We need one plain bearing for the leg hips, track rollers and idlers of a tracked demolition machine: 24 per machine, 1,440 a year. The steel housings are bored 44 mm, and the pins and axles measure 34.94 mm.

At a leg's hip two bearings share 116 kN while the leg swings slowly through 118°, in grease and concrete dust behind separate seals. In the track rollers and idlers they turn continuously in oil at up to about 130 rpm, and a 42 mm collar on the axle bears against each one's inner end. The shortest housing has 99 mm between its seal seats, which two bearings share with two 6 mm collars. The bearing must stay put in its housing without any other fixing.

Slow swinging under high load, with grit about, calls for bronze on a hardened pin. I turn it from phosphor bronze tube. At 35 mm long, the hip's 58 kN per bush is spread over 35 × 35 mm, or 47 MPa. Two bushes and two collars take 82 of the 99 mm in the shortest housing.

It holds by its press fit alone. The outside is 44.09 mm for the 44 mm bore. Pressing it in closes the bore by about the same 0.09 mm, so I turn the bore to 35.09 mm and it ends near 35.00, which leaves 0.06 mm of play on the pin. That only works if the wall is even, so both diameters are cut in one chucking.

The wall is 4.5 mm, and the square inner end gives the axle's collar a face to run on. Chamfers of 1 mm on all four edges lead the bush into its housing and the pin into the bush.

The model, in build123d:

```python
"""Leg bush."""

from build123d import *

TIGHT = 0.09
LEAD = 1  # lead-in chamfers
LEG_PIN = 35
LEG_BUSH_D = 44
LEG_BUSH_L = 35


def ring_profile(outside, inside, length, lead=LEAD):
    a, b = inside / 2, outside / 2
    return [(a + lead, 0), (b - lead, 0), (b, lead), (b, length - lead), (b - lead, length), (a + lead, length), (a, length - lead), (a, lead)]


def leg_bush_profile():
    return ring_profile(LEG_BUSH_D + TIGHT, LEG_PIN + TIGHT, LEG_BUSH_L)


profile = leg_bush_profile()

with BuildPart() as part:
    with BuildSketch(Plane.XZ):
        add(Face(Wire.make_polygon(profile)))
    revolve(axis=Axis.Z)

result = part.part
```
